- Travelling nut of a robot gripper. A screw moves it, and it swings two finger levers together.
- Datum: screw axis, heights from the palm face.
- Steel screw M6 × 1, without a separate nut.
- Lever pins: Ø4 steel, one each side, always level with the nut's centre. They move from 15.0 to 25.2 mm off the axis as the nut's centre drops from 16.9 to 7.4 mm.
- Guides: two facing grooves, 8 mm wide, floors 29 mm apart. The guide blocks are 21 mm apart.
- Fixed pins cross above; their undersides are at 25 mm.
- Thrust 350 N running, 500 N at most, shared by both pins.
- Occasional grease; 60 a year.

A steel screw turns in this part and steel pins slide in it, so it is milled from C360 brass, which runs well against both and cuts cleanly. The thread is cut straight into the body.

Its height of 12 mm gives twelve turns of thread. It also keeps 1.4 mm off the palm at the bottom and 2.1 mm below the fixed pins at the top.

The levers swing, so their pins need to slide sideways. Each arm has an open slot 4.1 mm high, starting 12.5 mm from the axis. The arms end at 29 mm, past the pin's outermost position. The lip beside a slot is 3.95 mm thick and 12 mm wide. At 250 N and 12.7 mm of leverage it bends with 3,175 / 31 = 102 MPa, at the peak load only.

Two tongues, 7.95 mm wide and 28.8 mm over their ends, run in the grooves and stop the nut from turning. Inner corners have 3.5 mm radii.

The part in CadQuery (millimetres):

```python
"""Crosshead. Z is the screw axis; z = 0 is the nut's centre, not the palm face."""

import cadquery as cq

PLAY = 0.2
SHAFT_FIT = 0.05
HAND_GAP = 33
PIN_D = 4
NUT_W, NUT_H, NUT_T, NUT_GUIDE, NUT_SLOT_FROM = 58, 12, 12, 8, 12.5
GUIDE_T = 6
GUIDE_GROOVE = 4
NUT_SPAN = HAND_GAP - 2 * (GUIDE_T - GUIDE_GROOVE) - PLAY

NUT_SLOT = PIN_D + 0.1

cross = (
    cq.Workplane("XY")
    .box(NUT_W, NUT_T, NUT_H)
    .union(cq.Workplane("XY").box(NUT_GUIDE - SHAFT_FIT, NUT_SPAN, NUT_H))
)

slots = (
    cq.Workplane("XZ")
    .rarray(NUT_W, 1, 2, 1)
    .rect(NUT_W - 2 * NUT_SLOT_FROM, NUT_SLOT)
    .extrude(NUT_T, both=True)
)

crosshead = (
    cross
    .edges(cq.selectors.BoxSelector((-NUT_GUIDE, -NUT_T, -1), (NUT_GUIDE, NUT_T, 1)))
    .fillet(3.5)
    .faces(">Z")
    .workplane(origin=(0, 0, 0))
    .hole(6)
    .cut(slots)
)

result = crosshead
```
